The wiper of a floor cleaning robot swings 10° each way on an upright 8 mm pin, and this part carries the pin's bearings in a 3 mm mild steel carriage plate with a 16.2 mm hole. With the plate's top as zero, the wiper's two arms, which hold the pin, leave the space from -11 to +17 mm, and flanged polymer bushes of 8 x 10 mm, 5.5 mm long with a 1 mm flange, are in stock. A hand may press down with 200 N up to 265 mm from the pin; the place is wet, and 1,000 are needed a year.

The hand tilts the wiper with 200 x 0.265 = 53 N m, so the bushes must stand as far apart as the arms allow. The sleeve runs from -9.4 to +16 mm. With a 1 mm flange at each end it leaves 0.6 mm of play.

The bushes' middles are then 21 mm apart and take 53 / 0.021 = 2.5 kN each. That is 70 MPa on 8 x 4.5 mm, high for a polymer even at rest, so it has to be tested.

The sleeve is turned from mild steel, because it is welded to the plate. Its 16 mm lower part drops through the hole, and a 19 mm collar sits on the plate and sets the height. Above the plate, 2.5 kN at 14 mm bends the collar's section with 35,000 / 622 = 56 MPa.

The 10 mm bore is drilled 0.2 mm small at the lathe and reamed right through after welding, whose heat can pull it, so both bushes line up. The sleeve is coated together with the carriage, with its bore plugged, because the bushes would not go in over paint. The bare bore is then greased against rust before they are pressed in.

The model, in FreeCAD:

```python
"""Swing sleeve. It is welded into the carriage, whose top lies on z = 0, and has a bush at each end."""

import FreeCAD as App
import Part
from FreeCAD import Vector

PLATE_T, SHEET_T = 3, 2
BUSH_D = 10
TONGUE_Z = 122
CARRIAGE_Z = 130
SLEEVE_D = 16
BOX_TOP = 152


def turned(profile):
    """A solid about z, from (radius, z) points."""
    points = [Vector(r, 0, z) for r, z in profile]
    face = Part.Face(Part.makePolygon(points + points[:1]))
    return face.revolve(Vector(0, 0, 0), Vector(0, 0, 1), 360)


SLEEVE = (SLEEVE_D, SLEEVE_D + 3, BUSH_D)  # seat, collar and bore
SLEEVE_Z = (TONGUE_Z + 1.6 - CARRIAGE_Z - PLATE_T, BOX_TOP - SHEET_T - 1 - CARRIAGE_Z - PLATE_T)

(r, collar, bore), (low, high) = (d / 2 for d in SLEEVE), SLEEVE_Z
sleeve = turned([(bore, low), (r - 0.5, low), (r, low + 0.5), (r, 0), (collar, 0), (collar, high), (bore, high)])

result = sleeve
Part.show(result)
```
